- Second shaft of a small three-stage reducer, used for both wheels and the side brush of a robot vacuum. It takes the motor pinion's motion and passes it on at 4:1.
- Datum: the gear case's back face, z 0. The case is free from z 2.4 to 11.8. Round the pin, its floor has a ring 0.5 mm deep, from 6.6 to 13.4 mm in diameter, in which a gate's vestige runs free.
- Turns on a fixed steel pin of 2.5 mm.
- Driven by an acetal pinion: module 0.5, 12 teeth, shift +0.3, z 2.7 to 7.1, 15 mm away.
- Drives an acetal gear: module 0.6, 48 teeth, shift -0.3, z 7.3 to 11.3, 18 mm away.
- 2,050 rpm under load; 0.04 N·m at a jam.
- Quiet, greased for life, closed against dust.
- 600,000 a year.

Both centre distances are standard, so the shifts must cancel. The large gear gets 48 teeth of module 0.5 with shift -0.3, and the small one 12 teeth of module 0.6 with +0.3, which also thickens its roots. At a jam the small teeth carry 0.04 / 0.0036 = 11 N, or about 15 MPa over 4 mm with a form factor of 0.3.

Both neighbours are acetal, so this gear is nylon, PA6: unlike plastics wear each other less. Moulding forms both sets of teeth in one piece and keeps them in line.

The large gear is 4 mm wide. A recess 1.8 mm deep thins its web, so that it cools evenly and stays round. The bore is 2.66 mm for the 2.5 mm pin, and the hub leaves 0.3 mm of end play. The gate stands on a small pad of the web, away from the hub's running face.

CAD program (CadQuery, mm):

```python
"""First gear."""

import math
import cadquery as cq

DRAFT = 3  # of the web and the gate pad
LEAD_IN = 0.3  # chamfer of seats and bores

STAGES, SHIFT, BACKLASH = ((0.5, 12, 48), (0.6, 12, 48), (0.7, 12, 44)), 0.3, 0.05
CASE_FLOOR = 2.4
PLANE_A = (2.9, 6.9)
CASE_LID = 11.8
GEAR_BORE = 2.66
GATE_R = 5


def polar(radius, angle):
    return radius * math.cos(math.radians(angle)), radius * math.sin(math.radians(angle))


def teeth(module, count, shift, start, end):
    """An involute gear of 20 degrees, with a tooth on +x."""
    pitch, pressure = module * count / 2, math.radians(20)
    base, tip, root = pitch * math.cos(pressure), pitch + module * (1 + shift), pitch - module * (1.25 - shift)
    involute = lambda angle: math.tan(angle) - angle
    thick = module * (math.pi / 2 + 2 * shift * math.tan(pressure)) - BACKLASH
    half = lambda r: math.degrees(thick / (2 * pitch) + involute(pressure) - involute(math.acos(min(base / r, 1))))
    radii = (root, (root + tip) / 2, tip)
    outline = cq.Workplane("XY", origin=(0, 0, start))
    for k in range(count):
        rising, falling = (
            [polar(r, 360 * k / count + side * half(r)) for r in radii[::-side]] for side in (-1, 1)
        )
        outline = outline.lineTo(*rising[0]) if k else outline.moveTo(*rising[0])
        outline = outline.threePointArc(*rising[1:]).lineTo(*falling[0]).threePointArc(*falling[1:])
    return outline.close().extrude(end - start)


def turned(*profile):
    """A profile of (r, z) turned about the gear's axis."""
    return cq.Workplane("XZ").polyline(profile).close().revolve(360, (0, 0, 0), (0, 1, 0))


hub_face = CASE_FLOOR + 0.1
web_floor = PLANE_A[0] + 1.8

wheel = teeth(STAGES[0][0], STAGES[0][2], -SHIFT, *PLANE_A)
pinion = teeth(STAGES[1][0], STAGES[1][1], SHIFT, PLANE_A[1], CASE_LID - 0.2)

# Thins a gear between its hub and its rim.
hub, rim = 6 / 2, (STAGES[0][0] * (STAGES[0][2] - 3) - 3.4) / 2
lean = (web_floor - PLANE_A[0]) * math.tan(math.radians(DRAFT))
web = turned((hub, PLANE_A[0]), (rim, PLANE_A[0]), (rim - lean, web_floor), (hub + lean, web_floor))

boss = cq.Workplane("XY", origin=(0, 0, hub_face)).circle(5.2 / 2).extrude(PLANE_A[0] - hub_face)

# Carries the pin gate on the web, off the hub's face that runs on the case.
gate_pad = (
    cq.Workplane("YX", origin=(GATE_R, 0, web_floor))
    .circle(2.4 / 2)
    .extrude(web_floor - hub_face, taper=DRAFT)
)

# Bore with a lead-in at the mouth.
radius = GEAR_BORE / 2
bore = turned(
    (0, hub_face),
    (radius + LEAD_IN, hub_face),
    (radius, hub_face + LEAD_IN),
    (radius, CASE_LID),
    (0, CASE_LID),
)

result = wheel.union(pinion).cut(web).union(boss).union(gate_pad).cut(bore)
```
